Two identical side plates, 21 mm apart, hold a 1 kg printing head together and hang it on its carriage: 1,200 a year. Datum: nozzle axis and guide-rod height, (y, z) in mm. The carriage's top is z 15. It offers a fixed 4 mm cross pin at (38, 20.5), from which the head must unhook by sliding forward, and an M4 cross screw at (−51, 9). M3 cross screws: (−50, 21), (21, 19.5), (−22, 73.5), (82, 75.3), (95, 75.3), (4, 75.3). These pass through the plates: a feed body, y −9 to 11, from z 22.5 up; feed drives, y −9 to 88, 29 high about z 55, swinging 1; a 40x10 fan centred (−35, 47), leaning back 12°, with an 8x6 bar across its lower front. Also an M3 thread at (−46.2, 49.4) and an 8x6 snap-in socket at (32, 33). Keep below z 88. Staff handle it often.

Almost everything in the head crosses this plate, so it is a laser-cut profile: 3 mm 5052 aluminium, tapped, tumbled for bare hands and anodised. One shape serves both sides.

For hanging, the rear has a 4.4 mm slot open to the back, with a 2 mm lip past the pin's centre. The head slides back onto the pin, and the M4 screw closes it through a rounded lug in front. The lower edge rests at z 15.

One long window, y −11 to 91 and z 40 to 70.5, lets the feed drives swing. The feed body's slot runs into it from below and leaves 7.5 mm of metal over the carriage. With half the head's weight there, 5 N x 51 x 38 / 89 = 109 N mm makes 4 MPa.

A tilted cut-out fits round fan and bar with 0.2 mm to spare. The front rises at y −56 and curves at R46 into a flat top at z 80.

CAD program (CadQuery, mm):

```python
"""Cheek."""

import math
import cadquery as cq

SHEET = 3
STEEL = 2
SLED_Z = (-12, 15)
NOSE_Y = -56
NOSE_R = 46
HEAD_TOP = 80
HEAD_BACK = 107
HEAD_KEEL = 28
LUG = (-51, 9)
HOOK = (38, 20.5)
HOOK_LIP = 2
TIES = ((-50, 21), (21, 19.5), (-22, 73.5), (82, 75.3), (95, 75.3))  # nose, two spacers, cap
FEED_Z = 55
GEARBOX_L = 30
FEED_MOTOR_L = 45
BODY_Y = (-9, 11)
BODY_Z = (22.5, 40)
LEVER_Y = 11.1
SPRING_AT = (4, 75.3)
GUARD_SCREW = (0, 11.5)
BLOWER_SOCKET_AT, BLOWER_SOCKET = (32, 33), (8, 6)
FAN_AT = (-35, 47)
FAN_TILT = 12
FAN = 40


def patch(y0, y1, z0, z1):
    return (
        cq.Workplane("YZ")
        .center((y0 + y1) / 2, (z0 + z1) / 2)
        .rect(abs(y1 - y0), abs(z1 - z0))
        .extrude(SHEET)
    )


def holes(points, d):
    return cq.Workplane("YZ").pushPoints(points).circle(d / 2).extrude(SHEET)


FEED_BACK = LEVER_Y + STEEL + GEARBOX_L + FEED_MOTOR_L
NOSE_BAR = (-FAN / 2, -12, 5, 11)  # up the fan from and to, out of it from and to


def on_fan(up, out):
    a = math.radians(90 - FAN_TILT)
    return (
        FAN_AT[0] + up * math.cos(a) - out * math.sin(a),
        FAN_AT[1] + up * math.sin(a) + out * math.cos(a),
    )


def make_cheek():
    seat, lug = SLED_Z[1], LUG[0] - NOSE_Y
    low, high, near_side, far_side = NOSE_BAR

    # The head's side: an upright front that curves into a flat top.
    part = (
        cq.Workplane("YZ")
        .moveTo(LUG[0] + lug, seat)
        .lineTo(HOOK[0] + HOOK_LIP, seat)
        .lineTo(HOOK[0] + HOOK_LIP, HOOK[1] + 4)
        .lineTo(HOOK[0] + 7, HEAD_KEEL)
        .lineTo(HEAD_BACK, HEAD_KEEL)
        .lineTo(HEAD_BACK, HEAD_TOP)
        .lineTo(NOSE_Y + NOSE_R, HEAD_TOP)
        .tangentArcPoint((NOSE_Y, HEAD_TOP - NOSE_R), relative=False)
        .lineTo(NOSE_Y, LUG[1])
        .threePointArc((LUG[0], LUG[1] - lug), (LUG[0] + lug, LUG[1]))
        .close()
        .extrude(SHEET)
        .edges("|X")
        .edges(cq.selectors.BoxSelector(
            (-1, HOOK[0] + 6, HEAD_KEEL - 1), (SHEET + 1, HEAD_BACK + 1, HEAD_TOP + 1)))
        .fillet(6)
    )

    hook_slot = cq.Workplane("YZ").center(HOOK[0] + 2, HOOK[1]).slot2D(4 + 4.4, 4.4).extrude(SHEET)
    feed = patch(BODY_Y[0] - 2, FEED_BACK + 3, BODY_Z[1], FEED_Z + 15.5).edges("|X").fillet(1)
    body = patch(BODY_Y[0] - 0.1, BODY_Y[1] + 0.1, BODY_Z[0], FEED_Z)
    fan = (
        cq.Workplane("YZ")
        .polyline([
            on_fan(low - 0.2, -5.2),
            on_fan(FAN / 2 + 0.2, -5.2),
            on_fan(FAN / 2 + 0.2, near_side + 0.2),
            on_fan(high + 0.2, near_side + 0.2),
            on_fan(high + 0.2, far_side + 0.2),
            on_fan(low - 0.2, far_side + 0.2),
        ])
        .close()
        .extrude(SHEET)
    )
    socket = (
        cq.Workplane("YZ")
        .center(*BLOWER_SOCKET_AT)
        .rect(BLOWER_SOCKET[0] + 0.2, BLOWER_SOCKET[1] + 0.2)
        .extrude(SHEET)
    )

    return (
        part.cut(hook_slot)
        .cut(feed)
        .cut(body)
        .cut(fan)
        .cut(socket)
        .cut(holes([*TIES, SPRING_AT], 3.2))
        .cut(holes([on_fan(*GUARD_SCREW)], 3))
        .cut(holes([LUG], 4.4))
    )


result = make_cheek()
```
